- Yearly need: 3,000. This cover closes the top of a hand-operated vacuum valve, holds its drive nut and clamps the bellows flange to the body.
- Datum: the bellows flange's top face, 57 mm across, with a central recess 28 mm wide and 1.8 mm deep for centring.
- Four M4 × 16 cap screws (heads 7 × 4 mm) on a 50.8 mm circle pass through that 4 mm flange into a tapped flange 5 mm thick.
- The bronze nut has an 18.04 mm knurled shank above a 21 mm shoulder, which pushes up at +5 mm. Its skirt continues down through the bellows flange.
- The wheel's hub comes down to +25 mm.
- Forced closing lifts the nut with 2,450 N and turns it with 1.8 N·m.
- Each stroke moves 9.1 cm³ of air in or out of the bellows in 15 s. Test helium must also get in, and grease blocks the threads.
- The rest of the valve weighs 642 g; the total must stay under 800 g.
- Outside air, 150 °C bake.

Mass settles the material. The part has a volume of 21.6 cm³: 58 g in aluminium, but 171 g in steel, which would bring the valve to 813 g. The forced nut's pressure on it, 44.5 MPa, is well within what 6061-T6 bears. It is turned, drilled, milled for the groove and anodised black.

- **Nut seat:** a 21.2 mm recess ends in a ledge at +5 mm, and an 18 mm bore above it grips the knurl. The ledge bears on 55 mm²: 2,450 / 55 = 44.5 MPa.
- **Plate:** 57 × 10 mm. Counterbores 4 mm deep sink the screw heads flush and leave 6 mm under them. With the 4 mm flange, a 16 mm screw then fills all 5 mm of thread. The 8 mm counterbores break through the rim.
- **Pilot:** 27.96 mm across and 1.5 mm high, it centres the drive over the bellows.
- **Breathing grooves:** one straight cut, 2 mm wide and 0.3 mm deep, crosses the underside and the pilot, giving two outlets. Air moves at 9,100 / (15 × 1.2) ≈ 510 mm/s.

CAD program (CadQuery, mm):

```python
"""Bonnet."""

import cadquery as cq

EDGE = 0.3  # broken edges
FLOOR_Z = 31
SEAT_H = 9
FLANGE_D, FLANGE_Z, FLANGE_T = 57, 72, 5
BOLTS, BOLT_CIRCLE, BOLT_START = 4, 50.8, 45
CAP_HEAD = 4
CAP_CLEAR = 4.5
CAP_BORE = 8
VENT_W, VENT_H = 2, 0.3  # groove across the underside: the bellows breathes through it, and test helium gets in
PLATE_T = 4
PILOT_D = 28
PILOT_H = 1.5
STROKE = 16
POPPET_T = 6
KEY_H = 3
BUSH_HEAD = 2
KEY_PLAY = 0.2
BONNET_T = 10
NUT_D = 18
SKIRT_D = 21
SKIRT_GAP = 1
SHOULDER_T = 2
SLIP = 0.04
SEAT_Z = FLOOR_Z + SEAT_H
PLATE_Z = FLANGE_Z + FLANGE_T
BONNET_Z, THRUST_Z = PLATE_Z + PLATE_T, SEAT_Z + POPPET_T
NUT_Z = THRUST_Z + STROKE + SKIRT_GAP
SKIRT_L = KEY_H + BUSH_HEAD + STROKE
SHOULDER_H = SKIRT_L + SHOULDER_T


def half_section(*corners):
    """A sketch to revolve about z, from (diameter, z) corners."""
    return cq.Workplane("XZ").polyline([(d / 2, z) for d, z in corners]).close()


def rims(part, d):
    """The circular edges of that diameter, lowest first."""
    circles = part.edges("%CIRCLE").filter(lambda e: abs(2 * e.radius() - d) < 1e-3)
    return circles.sort(lambda e: e.Center().z).vals()


pilot, recess, shoulder = PILOT_D - SLIP, SKIRT_D + KEY_PLAY, NUT_Z + SHOULDER_H - BONNET_Z
part = half_section((recess, -PILOT_H), (pilot, -PILOT_H), (pilot, 0), (FLANGE_D, 0), (FLANGE_D, BONNET_T),
                    (NUT_D, BONNET_T), (NUT_D, shoulder), (recess, shoulder)).revolve(360, (0, 0, 0), (0, 1, 0))
part = part.newObject([*rims(part, FLANGE_D), rims(part, NUT_D)[0], rims(part, pilot)[0]]).chamfer(EDGE)
part = (
    part.faces(">Z")
    .workplane(origin=(0, 0, BONNET_T))
    .polarArray(BOLT_CIRCLE / 2, BOLT_START, 360, BOLTS)
    .cboreHole(CAP_CLEAR, CAP_BORE, CAP_HEAD)
)
vent = cq.Workplane("XY", origin=(0, 0, -PILOT_H)).box(
    VENT_W, 2 * FLANGE_D, VENT_H + PILOT_H, centered=(True, True, False)
)

result = part.cut(vent)
```
